- Holds the shoulder drive of a rover's arm on a turntable.
- Datum: the crossing of the level shoulder axis (z toward the arm) and the upright turret axis.
- Turntable: 132 mm rim, top 88 mm below the datum, eight radial M5 threads 94 mm below it, every 45° from 22.5°.
- Drive, an aluminium case: 88 mm across from z = −25 to 8, 96 mm to 33, 115 mm to 50. A 4 mm plate lies on its rear end, and twelve M4 screws on a 79 mm circle enter from behind. The motor's leads come out through an 8 mm wide slot in the plate, on the left seen from the arm. Brake and encoder, 56 mm across, reach back to −68.
- The arm's 128 mm hub turns from z = 62 outward.
- Rear cover: 110 mm, seated at −69, four M4 screws on a 94 mm circle.
- Torque: 87 N m, 229 at peak.
- Outdoors. One a year.

The shape is a drum on a foot with a tube inside it, hollow throughout. Powder printing in PA12 makes it whole; a casting would need cores for one piece.

The drum is 158 mm across, from −69 to 56 mm, and tapers to the cover. Its front stays 6 mm off the turning hub. Walls are about 3.5 mm, falling to 2.9 mm where the taper meets the cover, and six 3 mm ribs tie the outer shell to the tube round the drive.

The screws only clamp the case to a 6 mm web, through 4.5 mm holes. The torque goes through glue: the bores are 0.3 to 0.4 mm over the case, and 229 N m on both diameters is about 0.3 MPa.

Below, a skirt nearly 8 mm thick slips over the turntable with 0.3 mm of play. Eight countersunk M5 screws enter from its sides; their cones leave no play. At peak the arm tips it with about 4 × 229 / (8 × 0.132) = 870 N on the worst screw.

The part in CadQuery (millimetres):

```python
"""Shoulder housing."""

import cadquery as cq

CLEAR = {4: 4.5, 5: 5.5}  # clearance holes
PLAY = 0.3
SUNK_HEAD = {4: (9, 2.5), 5: (11.2, 3)}  # ISO 10642: diameter, key
SHOULDER_Z = 684
TABLE_D, TABLE_Z, TABLE_SCREW_Z, SKIRT_D, SKIRT_Z = 132, (578, 596), 590, 148, (580, 600)
TABLE_SCREW_ANGLES, SKIRT_SEAT = [22.5 + 45 * k for k in range(8)], SKIRT_D / 2 - 0.5
SHOULDER_D, SHOULDER_FACES, SHOULDER_SEAT, SHOULDER_TAPER_Z, SHOULDER_COVER_TURN = 158, (-69, 56), 41, -32, 15
ELBOW_D = 110
COVER_D = ELBOW_D
COVER_PCD = 94
SHELL = 3.5  # wall of the printed housings
OD, BODY, DEPTH, STATOR, REAR = 115, 90, 27.5, 70, -66  # large joint drive
CASE_FLANGE = 8
BRAKE_PLATE_T = 4
DRIVE_WEB = 6
BRAKE_D = 56
NECK_D, NECK_Z, REAR_D, REAR_PCD = BODY + 6, -DEPTH - 5, STATOR + 18, STATOR + 9
BRAKE_Z = REAR - BRAKE_PLATE_T


def spun(profile, plane="XZ", origin=(0, 0, 0)):
    """Revolves a half section given as (diameter, z)."""
    return (
        cq.Workplane(plane, origin=origin)
        .polyline([(d / 2, z) for d, z in profile])
        .close()
        .revolve(360, (0, 0, 0), (0, 1, 0))
    )


def block(x0, x1, y0, y1, z0, z1):
    return cq.Workplane("XY").box(x1 - x0, y1 - y0, z1 - z0, centered=False).translate((x0, y0, z0))


def bosses(d, z0, z1, pcd, count, start):
    return (
        cq.Workplane("XY", origin=(0, 0, z0))
        .polarArray(pcd / 2, start, 360, count)
        .circle(d / 2)
        .extrude(z1 - z0)
    )


def spokes(count, r0, r1, width, z0, z1, start=0):
    return (
        cq.Workplane("XY", origin=(0, 0, z0))
        .polarArray((r0 + r1) / 2, start, 360, count)
        .rect(r1 - r0, width)
        .extrude(z1 - z0)
    )


def shoulder_drum(inset):
    (back, front), d = SHOULDER_FACES, SHOULDER_D - 2 * inset
    return spun([(0, back), (COVER_D - 2 * inset, back), (d, SHOULDER_TAPER_Z + inset / 2),
                 (d, front - 4 - inset), (d - 8, front - inset), (0, front - inset)])


def pedestal(inset):
    """The foot under the shoulder's drum: a cone, cut to the drum's length and width."""
    y0, y1 = SKIRT_Z[1] - SHOULDER_Z, -22 - inset
    if inset:
        profile = [(0, y0 - 5), (TABLE_D - 12, y0 - 5), (TABLE_D - 12, y0), (SKIRT_D - 2 * inset, y0 + 3),
                   (SKIRT_D + 16 - 2 * inset, y1), (0, y1)]
    else:
        profile = [(0, y0), (SKIRT_D, y0), (SKIRT_D + 16, y1), (0, y1)]
    foot = spun(profile, "ZY").intersect(
        block(-75 + inset, 75 - inset, y0 - 5, y1, SHOULDER_FACES[0] + inset, SHOULDER_FACES[1] - inset)
    )
    if inset:
        foot = foot.cut(shoulder_drum(0))
    return foot


back, front = SHOULDER_FACES
seat, inner = (0, 0, SHOULDER_SEAT), SHOULDER_D - 2 * SHELL
cover_start = 45 + SHOULDER_COVER_TURN
skirt_y = SKIRT_Z[0] - SHOULDER_Z

room = (
    shoulder_drum(SHELL)
    .cut(
        bosses(11, back, back + 14, COVER_PCD, 4, cover_start)
        .union(spokes(4, COVER_PCD / 2, SHOULDER_D / 2, 11, back, back + 14, cover_start))
    )
)

shoulder = (
    shoulder_drum(0)
    .union(pedestal(0))
    .union(cq.Workplane("ZX", origin=(0, skirt_y, 0)).circle(SKIRT_D / 2).extrude(SKIRT_Z[1] - SKIRT_Z[0]))
    .cut(pedestal(SHELL))
    .cut(room)
)

# The tube round a joint drive, from the web to the front
web_z, core_front = BRAKE_Z - DRIVE_WEB, front - SHOULDER_SEAT - 1
drive_core = spun([(0, web_z), (REAR_D + 2 * SHELL, web_z), (REAR_D + 2 * SHELL, NECK_Z - 8),
                   (NECK_D + 2 * SHELL, NECK_Z - 3), (NECK_D + 2 * SHELL, -CASE_FLANGE - 4.5),
                   (OD + 9, -CASE_FLANGE - 4.5), (OD + 9, core_front), (0, core_front)], origin=seat)
shoulder = shoulder.union(drive_core).union(
    spokes(6, REAR_D / 2 + 1, inner / 2 + 1, 3, SHOULDER_TAPER_Z + 2, front - 3.5, start=30)
)

# The bore for a joint drive and the holes of the web that holds it
drive_room = spun([(0, 30), (OD + 2, 30), (OD + 2, -CASE_FLANGE - 0.5), (NECK_D + 0.4, -CASE_FLANGE - 0.5),
                   (NECK_D + 0.4, NECK_Z - 1), (REAR_D + PLAY, NECK_Z - 2), (REAR_D + PLAY, BRAKE_Z),
                   (BRAKE_D + 3, BRAKE_Z), (BRAKE_D + 3, web_z), (0, web_z)], origin=seat)
web_back, web_front = SHOULDER_SEAT + web_z, SHOULDER_SEAT + BRAKE_Z
shoulder = (
    shoulder.cut(drive_room)
    .cut(bosses(CLEAR[4], web_back, web_front, REAR_PCD, 12, 15))
    .cut(block(-REAR_D / 2 + 0.5, -20, -4, 4, web_back, web_front))
)

# Insert holes for the cover
shoulder = shoulder.cut(bosses(4 + 1, back, back + 10, COVER_PCD, 4, cover_start))

# Seat of the turntable
shoulder = shoulder.cut(
    cq.Workplane("ZX", origin=(0, skirt_y, 0)).circle((TABLE_D + PLAY) / 2).extrude(TABLE_Z[1] - SKIRT_Z[0])
)

# Clearance holes, countersunk: the cone centres each screw and leaves it no play
head, bore = SUNK_HEAD[5][0], CLEAR[5]
screw_y = TABLE_SCREW_Z - SHOULDER_Z
sunk_hole = spun([(0, TABLE_D / 2 - 2), (bore, TABLE_D / 2 - 2), (bore, SKIRT_SEAT - (head - bore) / 2),
                  (head, SKIRT_SEAT), (head, SKIRT_D / 2 + 1), (0, SKIRT_D / 2 + 1)], origin=(0, screw_y, 0))
for angle in TABLE_SCREW_ANGLES:
    shoulder = shoulder.cut(sunk_hole.rotate((0, 0, 0), (0, 1, 0), angle))

result = shoulder
```
